A drone carries its satellite receiver and compass between two arms, away from power wiring. This part holds it there. Positions count from the drone's centre: x along the line midway between the arms, y to either side.

- Four clamps on the arms offer level pads with tapped M3 holes at x 319.5, y ±117.2 and x 369.4, y ±137.8 mm. Their M3 x 8 screws need 6 mm of thread.
- The receiver is 60 mm across and weighs 48 g. It has two M3 threads in its base, 36 mm apart and 7.5 mm deep, and needs open sky.
- It must sit at least 300 mm from the centre and outside the rotor discs, which have 228 mm radius around x 587, y ±243.
- Its 4.5 mm cable must be tied down.
- Nothing magnetic near the compass.
- 50 a year.

Everything lies in one plane, so a flat plate does it. I laser-cut it from 2 mm 6061 aluminium, which doesn't disturb the compass, and anodise it. With 2 mm of plate, an M3 x 8 screw leaves the 6 mm of thread that the clamps need, and it stays short of the bottom of the receiver's holes.

The receiver's centre goes to x = 364 mm. From there the nearest motor is 330 mm away, so the receiver's edge stays 71 mm outside the rotor disc.

A full plate 287 mm wide would be mostly idle metal under a 48 g load. I make it a lattice of triangles with 6 mm bars, which keeps its shape in its own plane. The windows' corners are rounded to 1.6 mm. Each clamp screw gets an 11 mm eye.

The middle is a 74 mm pad, trimmed at the sides by the windows but solid under the whole receiver. The cable is tied to one of the bars.

The part in build123d (millimetres):

```python
"""Puck bracket."""

import math
from build123d import *

ARMS = 8
STEP = 360 / ARMS
M3_CLEAR = 3.4
PAD_HOLE_Y = 14
BRACKET_RINGS_AT = (340, 394)
SHEET_T = 2
WINDOW_R = 1.6
BRACKET_BAR, BRACKET_EYE_D = 6, 11
PUCK_X = 364
PUCK_PAD_D = 74
PUCK_SCREW_X = 18
PUCK_NODES = {"knot": (344, 72), "back": (317, 64), "front": (380, 70), "pad back": (338, 24), "pad side": (366, 31), "pad front": (391, 20)}
SIDES = (1, -1)


def turned(angle, x, y):
    c, s = math.cos(math.radians(angle)), math.sin(math.radians(angle))
    return (x * c - y * s, x * s + y * c)


def ring_eye(r):
    """Where a clamp has its tapped hole, if it sits r from the drone's centre along the arm on the +y side."""
    return turned(STEP / 2, r, -PAD_HOLE_Y)


BRACKET_EYES = [(x, s * y) for x, y in map(ring_eye, BRACKET_RINGS_AT) for s in SIDES]


def windows(triangles, bar):
    """The openings of a lattice whose bars run along the triangles' sides."""
    with BuildSketch() as openings:
        for triangle in triangles:
            a, b, c = map(Vector, triangle)
            if (b - a).cross(c - a).Z < 0:
                b, c = c, b
            la, lb, lc = (b - c).length, (c - a).length, (a - b).length
            centre = (a * la + b * lb + c * lc) / (la + lb + lc)
            shrink = 1 - bar / 2 * (la + lb + lc) / (b - a).cross(c - a).length
            Polygon(*[centre + (p - centre) * shrink for p in (a, b, c)], align=None)
        fillet(openings.vertices(), WINDOW_R)
    return openings.sketch


def truss(rim, triangles, bar):
    """One wing of a bracket and its mirror image: the frame round the nodes of rim, and its openings."""
    with BuildSketch() as wing:
        Polygon(*rim, align=None)
        offset(amount=bar / 2)
        mirror(about=Plane.XZ)
        with Locations(*BRACKET_EYES):
            Circle(BRACKET_EYE_D / 2)
    return wing.sketch, windows([[(x, s * y) for x, y in t] for t in triangles for s in SIDES], bar)


inner, outer = map(ring_eye, BRACKET_RINGS_AT)
knot, back, front, pad_back, pad_side, pad_front = PUCK_NODES.values()
triangles = [(inner, outer, knot), (inner, knot, back), (outer, front, knot), (back, knot, pad_back), (knot, pad_back, pad_side), (knot, pad_side, front), (front, pad_side, pad_front)]
wings, openings = truss([pad_back, pad_front, front, outer, inner, back], triangles, BRACKET_BAR)
with BuildPart() as bracket:
    with BuildSketch():
        add(wings)
        with Locations((PUCK_X, 0)):
            Circle(PUCK_PAD_D / 2)
        add(openings, mode=Mode.SUBTRACT)
        with Locations(*BRACKET_EYES, *[(PUCK_X + s * PUCK_SCREW_X, 0) for s in SIDES]):
            Circle(M3_CLEAR / 2, mode=Mode.SUBTRACT)
    extrude(amount=SHEET_T)

result = bracket.part
```
